- Holds an upward-looking sensor that detects a bench on a nursery cart.
- The sensor is an M18 threaded barrel of 60 g, clamped by two nuts 24 mm across flats, one above and one below.
- Its axis is 27 mm from the upright steel face that supports the part.
- The part's only support is that face.
- Loads: vibration, and a knock from a hand when the cable is plugged in.
- Outdoor-like damp with fertiliser.
- 50 a year.

The sensor weighs 60 g, so stiffness against a knock sets the thickness: 3 mm S235, laser cut, welded by one edge and galvanised with its frame.

The tab is 46 mm out from the face and 44 mm wide. Its 18.5 mm hole passes the M18 barrel with room for zinc. The hole is 27 mm from the welded edge, so a nut, 27.7 mm across its corners, still has 13 mm to the face for a spanner. Beyond the hole 9.75 mm of plate remains, and 12.75 mm at each side, so both nuts bear all round.

A flat tab needs no fold, because the weld already gives the right angle.

CAD program (CadQuery, mm):

```python
"""Sensor tab. Welded on by its edge at +y."""

import cadquery as cq

BENCH_SENSOR_OUT = 27
SENSOR_TAB = (44, 46, 3)
SENSOR_TAB_HOLE = (0, SENSOR_TAB[1] / 2 - BENCH_SENSOR_OUT)


def flat_plate(width, length, thickness, corner=3):
    """A cut plate that lies on z = 0, centred in x and y."""
    plate = cq.Workplane("XY").rect(width, length).extrude(thickness)
    return plate.edges("|Z").fillet(corner) if corner else plate


result = (
    flat_plate(*SENSOR_TAB)
    .faces(">Z")
    .workplane(origin=(0, 0, SENSOR_TAB[2]))
    .pushPoints([SENSOR_TAB_HOLE])
    .hole(18.5)
)
```
